Please design the feet for a 9 kg spray drone. It lands on two horizontal carbon tubes, 16 mm across with a 1 mm wall, and each open end needs a foot that closes it, grips wet paving and protects the tube.

The tube's axis has to end up 12 mm above the ground. A joint further along the same tube is 23.2 mm across and must not touch down. At least 60 mm of tube is free at each end. In a bad landing one foot takes the whole weight, 88 N, and it may be dragged sideways. It meets detergent, sun and frost, and users should be able to replace it without tools or adhesive. We use 2,400 a year.

Grip, weather and fitting by hand all point to rubber. EPDM tolerates detergent, sun and frost, and a simple press mould forms the cup over one core.

The outside is 24 mm across at the open end, which puts the tube's axis 12 mm up and, until weight presses the rubber, would keep a fully round joint 0.4 mm off the ground. It narrows to 23.4 mm at the closed end for release, and a 3 mm radius there lets the foot slide over edges instead of catching.

The 0.4 mm is too little: the 88 N of a bad landing press the rubber in by about 0.5 mm and bend the tube as well, so a round joint can touch down. The tube stands 140 mm out of the joint. With a modulus of 70,000 N/mm² and a second moment of area of 1,330 mm⁴, its end gives by at most 88 × 140³ / (3 × 70,000 × 1,330) = 0.9 mm, which makes 1.4 mm with the rubber. With the axis at 12 mm no foot can give the joint more room. Its designer is therefore asked for a flat on its underside, 10 mm below the tube's axis and level when the drone stands, though the leg leans. That gives the joint 2 mm, of which 0.6 mm remains in a bad landing, and leaves 1.7 mm of its wall under the tube.

The bore is 18 mm deep and tapers from 15.9 to about 15.4 mm. On a 16 mm tube it is therefore stretched along its whole length, most at the bottom, and holds by friction alone. About 4 mm of rubber surrounds the tube, and another 4 mm closes its end, so a sharp carbon edge has some way to go before it cuts through.

The part in FreeCAD (millimetres):

```python
"""Skid cap, drawn on end: z runs outward along the tube's axis, and the tube ends at z = 0."""

import math
import FreeCAD as App
import Part
from FreeCAD import Vector

DRAFT = math.tan(math.radians(0.75))
SKID_Z = 12
SKID_D = 16
CAP_L = 22


def make_skid_cap():
    cap = Part.makeCone(SKID_Z, SKID_Z - 0.3, CAP_L, Vector(0, 0, 4 - CAP_L))
    cap = cap.makeFillet(3, [e for e in cap.Edges if abs(e.CenterOfMass.z - 4) < 1e-4])
    h = CAP_L - 4
    d = SKID_D - 0.1
    peg = Part.makeCone(d / 2, d / 2 - DRAFT * h, h, Vector(0, 0, 4 - CAP_L))
    return cap.cut(peg)


result = make_skid_cap()
Part.show(result)
```
